This is the upright of a walk-along truck's tiller. Sizes in mm: h above the hinge axis, b behind it.

1. Hinge: a sleeve 18 in diameter and 80 long, across the column, between cheeks 83.2 apart.
2. It swings 75° forward. Upright, it rests against a block whose rear face is at b = −20 and top at h = −25. The foot plate is at h = −47.
3. A gas spring, 18 in diameter and 400 N, runs from b = −63, h = −34 to a cross pin at b = 7.5, h = 245, carried in 12 mm spacers.
4. Handle plate: 68 wide, 12 thick, front face at b = −17, from h = 385 up. M4 threads at ±26, h = 399, and ±18, h = 497 and 534.
5. The handle housing takes 80 × 40 from h = 545.
6. A cam behind has M4 screws at h = 0 and 12. Two leads enter near the hinge.
7. Load: 200 N at h = 733, either way.

100 a year.

The column must house a gas spring and a handle plate, and fit an 80 × 40 mm opening. A standard rectangular tube, 80 × 40 × 3 mm in 6063-T6, does this with no welding. It is sawn to 592 mm, then milled and drilled.

It runs from h = −35 to 557. The tail overlaps the stop block by 10 mm, and its front corner turns on a radius of 40 mm, clear of the foot plate. The top enters the housing by 12 mm.

The spring passes through a slot in the front wall, 34 mm wide, from h = 45 to 203. At its lower end a pull of 200 N makes 138 N·m, and the gas spring's sideways 98 N add 20. With the slot cut out, the section modulus is about 6,160 mm³, so the stress is 26 MPa.

The handle plate lies against the inside of the front wall, held through six 4.5 mm holes. The leads enter by a 34 × 16 mm oval in the back.

The tail needs proving: pull and spring together press it on the block with (200 × 733 + 400 × 53) / 30 = 5.6 kN.

The part in FreeCAD (millimetres):

```python
"""Column."""

import FreeCAD as App
import Part
from FreeCAD import Vector

SIDES = (-1, 1)
CLEAR = {3: 3.4, 4: 4.5, 5: 5.5, 6: 6.6, 8: 9, 10: 11}
LEAD_IN = 0.5


def both(*spots):
    """The spots of the right side, and before them those of the left."""
    return [(s * x, y) for s in SIDES for x, y in spots]


COLUMN_PORT = (26, 25)
GROMMET = (34, 16)
CAM_SCREWS = [(0, 0), (0, 12)]
COLUMN, COLUMN_Z = (80, 40, 3), (-35, 557)
COLUMN_SLOT = (34, 45, 203)  # width, from, to
SLEEVE_D = 18
GAS_HIGH = (7.5, 245)
EYE_SPACER_D = 12
STEM_SCREWS = both((26, 399), (18, 497), (18, 534))


def holes(spots, d, depth, y):
    """Round holes along +y, starting at y."""
    return [Part.makeCylinder(d / 2, depth, Vector(x, y, z), Vector(0, 1, 0)) for x, z in spots]


def slot(spot, length, width, depth, y):
    """An upright slot along +y, starting at y."""
    x, z = spot
    r = width / 2
    low, high = z - length / 2 + r, z + length / 2 - r
    a, b = Vector(x - r, y, low), Vector(x + r, y, low)
    c, d = Vector(x + r, y, high), Vector(x - r, y, high)
    wire = Part.Wire([
        Part.Arc(a, Vector(x, y, low - r), b).toShape(),
        Part.LineSegment(b, c).toShape(),
        Part.Arc(c, Vector(x, y, high + r), d).toShape(),
        Part.LineSegment(d, a).toShape(),
    ])
    return Part.Face(wire).extrude(Vector(0, depth, 0))


width, depth, wall_t = COLUMN
height = COLUMN_Z[1] - COLUMN_Z[0]
front, back = -depth / 2, depth / 2 - wall_t

part = Part.makeBox(width, depth, height, Vector(-width / 2, -depth / 2, COLUMN_Z[0]))
part = part.makeFillet(wall_t, [e for e in part.Edges if e.BoundBox.ZLength > height - 1])
part = part.cut(Part.makeBox(width - 2 * wall_t, depth - 2 * wall_t, height,
                             Vector(wall_t - width / 2, wall_t - depth / 2, COLUMN_Z[0])))

cuts = [slot((0, (COLUMN_SLOT[1] + COLUMN_SLOT[2]) / 2),
             COLUMN_SLOT[2] - COLUMN_SLOT[1], COLUMN_SLOT[0], wall_t, front)]
cuts += holes(STEM_SCREWS, CLEAR[4], wall_t, front)
cuts.append(slot(COLUMN_PORT, *GROMMET, wall_t, back))
cuts += holes(CAM_SCREWS, 4, wall_t, back)
for (y, z), d in (((0, 0), SLEEVE_D), (GAS_HIGH, EYE_SPACER_D)):
    cuts.append(Part.makeCylinder(d / 2, width + 2, Vector(-width / 2 - 1, y, z), Vector(1, 0, 0)))
part = part.cut(cuts).removeSplitter()

part = part.makeChamfer(LEAD_IN, [e for e in part.Edges if isinstance(e.Curve, Part.Circle)
                                  and abs(e.Curve.Center.x) > width / 2 - 0.1])

result = part
Part.show(result)
```
